Each drive wheel of an indoor robot slides up and down on two upright rods. This part holds the rods' feet below the base plate.

Datum: middle of the mounting face under the plate; x fore-and-aft, y inboard (the wheel is at −y), z down.

- Plate: M5 clearance holes at (±89, ±14); 5 mm dowels at (±89, 0), 3.5 mm proud.
- Rods: 16 mm, at (±46, 0), feet at z = 65, each with a 9 mm pilot 2.5 mm long and an M6 thread. Their pitch varies by some tenths.
- A carrier 132 mm long in x slides on the rods, from their feet up into an opening in the plate.
- A brake, 86 mm across, fills y = −19 to −34; its axis, at x = 0, moves from z = 20 to 45.
- Beyond z = 10, casters sweep 63 mm radii about (±140, 40).
- Nothing below z = 75.
- Load at both feet together: 400 N in y, 170 N in x.
- Mop water. 1,200 a year.

The rods' feet hang 65 mm below the plate with a moving carrier between, so the natural shape is a hat section: two flanges, two legs and a floor. I fold it from 3 mm DC01, 50 mm wide. Laser cutting and four bends need no tooling of their own.

The legs stand 144 mm apart inside, 6 mm clear of each end of the carrier. Sideways, each leg takes 200 N x 65 mm = 13 N m on edge, about 10 MPa. Fore-and-aft it bends flat: 85 x 65 / 2 = 2.8 N m on 75 mm³, or 37 MPa.

One dowel and one rod pilot sit in round holes, the others in slots 1.2 mm longer, so small pitch errors don't force the parts.

At its lowest the brake passes through the floor's level and is 76 mm wide there. A notch 84 x 7.5 mm clears it, with 1.5 mm behind. The piece is tumbled and powder coated against mop water. The holes and slots for dowels and rod pilots are plugged during coating and greased at assembly: 0.06 to 0.1 mm of powder on each wall would take 0.12 to 0.2 mm of their 0.2 mm play.

The part in CadQuery (millimetres):

```python
"""Guide seat. Dowels and the rods' pilots set the wheel's toe; the carrier sets the rods' pitch before their screws are tightened."""

import cadquery as cq

CASTER_H = 96
CASTER_TRAVEL = 6
HAT_L = 150
HAT_W = 50
HAT_T = 3
GUIDE_SEAT_Z = 37
HAT_FLANGE = 24
HAT_SCREW_X = 89
HAT_DOWEL = (5, 10)
HAT_SCREWS, HAT_DOWELS = ([(s * HAT_SCREW_X, y) for s in (-1, 1) for y in ys] for ys in ((-14, 14), (0,)))
ROD_X = 46
ROD_PILOT = (9, 2.5)
PILOT_PLAY, PILOT_SLOT = 0.2, 1.2  # of two pilots or dowels, one stands in a hole and one in a slot
STOP_T = 3
BRAKE_NOTCH = (84, 7.5, 3)
BASE_Z = CASTER_H + STOP_T + CASTER_TRAVEL
CLEAR = {3: 3.4, 4: 4.5, 5: 5.5, 6: 6.6}
ROD_PAIR = [(-ROD_X, 0), (ROD_X, 0)]


def folded_hat(width, height, flange, t, depth):
    """A hat of sheet t thick, bent at an inside radius of t."""
    outer, inner, end = width / 2, width / 2 - t, width / 2 + flange
    hat = (
        cq.Workplane("XZ")
        .polyline([
            (-end, 0), (-inner, 0), (-inner, height - t), (inner, height - t), (inner, 0), (end, 0),
            (end, t), (outer, t), (outer, height), (-outer, height), (-outer, t), (-end, t),
        ])
        .close()
        .extrude(depth / 2, both=True)
    )
    bends = [(outer, t, t), (inner, height - t, t), (inner, 0, 2 * t), (outer, height, 2 * t)]
    for x, z, radius in bends:
        for s in (-1, 1):
            hat = hat.edges(cq.selectors.NearestToPointSelector((s * x, 0, z))).fillet(radius)
    return hat


def hole_and_slot(d, places, height):
    """Takes two pilots that lie along X, whatever their pitch."""
    d += PILOT_PLAY
    return (
        cq.Workplane("XY")
        .pushPoints(places[:1])
        .circle(d / 2)
        .pushPoints(places[1:])
        .slot2D(PILOT_SLOT + d, d)
        .extrude(height)
    )


def suspension_hat(height, flange_hole, rod_holes):
    screw_holes = cq.Workplane("XY").pushPoints(HAT_SCREWS).circle(flange_hole / 2).extrude(height)
    return (
        folded_hat(HAT_L, height, HAT_FLANGE, HAT_T, HAT_W)
        .cut(screw_holes)
        .cut(hole_and_slot(HAT_DOWEL[0], HAT_DOWELS, height))
        .cut(rod_holes)
    )


height, (length, deep, corner) = BASE_Z - GUIDE_SEAT_Z, BRAKE_NOTCH
seat = suspension_hat(height, CLEAR[5], hole_and_slot(ROD_PILOT[0], ROD_PAIR, height))

# The brake hangs through a notch behind the wheel
notch = (
    cq.Workplane("XY", origin=(0, -HAT_W / 2, 0))
    .rect(length, 2 * deep)
    .extrude(height)
    .edges("|Z")
    .fillet(corner)
)

result = seat.cut(notch)
```
